Last gear of a robot's twist axis: it turns the tool flange, and the torch cable passes through it.

z = 0 is the rear face of the flange bearing's inner ring (bore 60); plus is toward the tool.
- Flange: bore 45 from z = 0.1 to 5; six M3 screws on a 51 mm circle pull the gear against the ring.
- Pinion: module 1, 13 teeth, shift +0.3, 44 mm off the axis, z = -24 to -9.5.
- A loose gear with your tooth form, 3.9 thick, bore 50.04, takes up play. It lies from z = -22.95 to -19.05. Six springs, 4 mm thick, 12 long when free and 9.5 in place, push it round at radius 29.5 with 4.3 N m in all; a 50 mm circlip keeps it on.
- Lip seal for a 50 mm shaft, z = -31 to -26.
- Cable liner: 40.8 mm outside.
- Housing: 79 mm bore up to z = -9, then 66.

Torque 25 N m at peak, in grease. 300 a year.

A 44 mm centre distance and 13 teeth at module 1 call for 75 teeth. With a shift of -0.3 against the pinion's +0.3 the distance stays standard, and the tips reach 76.4 mm in the 79 mm housing. The springs' 4.3 N m add to the torque on the fixed teeth, so peak load is (25 + 4.3) / 0.0375 = 781 N over a 9 mm face.

I turn it from 16MnCr5, hob it and case harden teeth and seal land. The hub stays soft, as it holds the M3 threads. Land, pilot and flanks are ground last.

The bore is 41 mm for the liner. Behind the teeth a 50 mm land carries the loose gear, the circlip and the seal; under the circlip's groove 3 mm of wall remain. Six pockets in the toothed disc's rear face, 2.1 mm deep, take half of each spring. A 3 mm hole beside them is for a pin that holds the springs wound until the gears mesh.

In front a 64 mm hub bears on the bearing's ring, and a 45 mm pilot, 3 long, centres the flange.

The model, in CadQuery:

```python
"""Hollow gear."""

import math
import cadquery as cq

PITCH = {3: 0.5, 4: 0.7, 5: 0.8, 6: 1, 8: 1.25, 10: 1.5, 12: 1.75, 16: 2}
TAP_DRILL = {3: 2.5, 4: 3.3, 5: 4.2, 6: 5, 8: 6.8, 10: 8.5, 12: 10.2, 16: 14}
SLIP = 0.03  # a pilot is this much under its bore


def spun(points):
    """The solid of revolution of (radius, height) points about z."""
    return cq.Workplane("XZ").polyline(points).close().revolve(360, (0, 0, 0), (0, 1, 0))


def tapped(d, depth):
    """The cutter of a blind tapped hole, down from the origin."""
    r, core, low = d / 2, TAP_DRILL[d] / 2, depth + 2 * PITCH[d]
    return spun([(0, -low - core * math.tan(math.radians(20))), (core, -low), (core, -depth), (r, -depth), (r, 0), (0, 0)])


class Gear:
    def __init__(self, module, teeth, shift=0, backlash=0.06):
        self.module = module
        self.teeth = teeth
        self.shift = shift
        self.backlash = backlash

    @property
    def pitch(self):
        return self.module * self.teeth / 2

    @property
    def tip(self):
        return self.pitch + self.module * (1 + self.shift)

    @property
    def root(self):
        return self.pitch - self.module * (1.25 - self.shift)

    def flank(self, steps=5):
        """(radius, angle from the tooth's middle), from root to tip."""
        angle = math.radians(20)
        base, involute = self.pitch * math.cos(angle), lambda a: math.tan(a) - a
        half = (self.module * (math.pi / 2 + 2 * self.shift * math.tan(angle)) - self.backlash) / (2 * self.pitch) + involute(angle)
        radii = [self.root + (self.tip - self.root) * k / (steps - 1) for k in range(steps)]
        return [(r, half - involute(math.acos(min(base / r, 1)))) for r in radii]

    def outline(self, sketch):
        """Draws the teeth on a workplane."""
        flank, step = self.flank(), math.tau / self.teeth
        spot = lambda r, t: (r * math.cos(t), r * math.sin(t))
        sketch = sketch.moveTo(*spot(self.root, -flank[0][1]))
        for k in range(self.teeth):
            t = step * k
            rise, fall = [spot(r, t - a) for r, a in flank], [spot(r, t + a) for r, a in flank[::-1]]
            sketch = (
                sketch.spline(rise[1:], includeCurrent=True)
                .threePointArc(spot(self.tip, t), fall[0])
                .spline(fall[1:], includeCurrent=True)
                .threePointArc(spot(self.root, t + step / 2), spot(self.root, t + step - flank[0][1]))
            )
        return sketch.close()


CROSS_PIN = 3
HOLLOW_GEAR = Gear(1, 75, -0.3, 0.05)
HOUSING_FACE = 84
BEARING_6 = (60, 76, 8)
SEAL_6_BACK = (50, 60, 5)
CHAMBER_6_X = 48
SPLIT_X = 51
GEAR_6_X = (55, 64)


def fit(d, under=SLIP):
    """The radius of a pilot or journal for a bore d."""
    return (d - under) / 2


BEARING_6_X = HOUSING_FACE - 2 - BEARING_6[2]
WRIST_BORE = 41
CLAMP_CIRCLE = 51
HOLLOW_BACK = CHAMBER_6_X - SEAL_6_BACK[2] - 0.5 - BEARING_6_X
HOLLOW_TEETH = (GEAR_6_X[0] - BEARING_6_X, GEAR_6_X[1] - BEARING_6_X)
HOLLOW_LAND = SEAL_6_BACK[0] / 2
# (radius, z) along the outside and back along the bore
HOLLOW_BLANK = [
    (HOLLOW_LAND - 0.4, HOLLOW_BACK), (HOLLOW_LAND, HOLLOW_BACK + 1), (HOLLOW_LAND, HOLLOW_TEETH[0]),
    (32, HOLLOW_TEETH[1]), (32, 0), (fit(45), 0), (fit(45), 2.5), (22, 3),
    (WRIST_BORE / 2, 3), (WRIST_BORE / 2, HOLLOW_BACK + 1), (WRIST_BORE / 2 + 0.5, HOLLOW_BACK),
]
GEAR_SPRING, GEAR_SPRING_FREE, GEAR_SPRING_R, GEAR_SPRINGS = (2.6, 4, 9.5), 12, 29.5, 6
CIRCLIP, CLIP_GROOVE = (47, 2, 5.1, 6.9, 6.3), (SPLIT_X - 2.15 - BEARING_6_X, SPLIT_X - BEARING_6_X)

teeth = HOLLOW_GEAR.outline(
    cq.Workplane("XY", origin=(0, 0, HOLLOW_TEETH[0])).circle(WRIST_BORE / 2 + 1)
).extrude(HOLLOW_TEETH[1] - HOLLOW_TEETH[0], combine=False)

clip_groove = (
    cq.Workplane("XY", origin=(0, 0, CLIP_GROOVE[0]))
    .circle(HOLLOW_LAND + 0.5)
    .circle(CIRCLIP[0] / 2)
    .extrude(CLIP_GROOVE[1] - CLIP_GROOVE[0])
)

clamp_hole = tapped(3, 7).val()
clamp_holes = (
    cq.Workplane("XY")
    .polarArray(CLAMP_CIRCLE / 2, 0, 360, 6)
    .eachpoint(lambda loc: clamp_hole.moved(loc), True)
)

pin_hole = (
    cq.Workplane("XY", origin=(0, 0, HOLLOW_TEETH[0]))
    .polarArray(62 / 2, 30, 360, 1)
    .circle(CROSS_PIN / 2)
    .extrude(5)
)

# Each takes half of a spring and is as long as the free spring.
pocket_depth = GEAR_SPRING[1] / 2 + 0.1
pocket = (
    cq.Workplane("XY")
    .box(2 * (pocket_depth + 1.5), GEAR_SPRING_FREE, pocket_depth, centered=(True, True, False))
    .edges("|Z")
    .fillet(1.6)
    .val()
)
spring_pockets = (
    cq.Workplane("XY", origin=(0, 0, HOLLOW_TEETH[0]))
    .polarArray(GEAR_SPRING_R, 0, 360, GEAR_SPRINGS)
    .eachpoint(lambda loc: pocket.moved(loc), True)
)

result = (
    spun(HOLLOW_BLANK)
    .union(teeth)
    .cut(clip_groove)
    .cut(clamp_holes)
    .cut(pin_hole)
    .cut(spring_pockets)
)
```
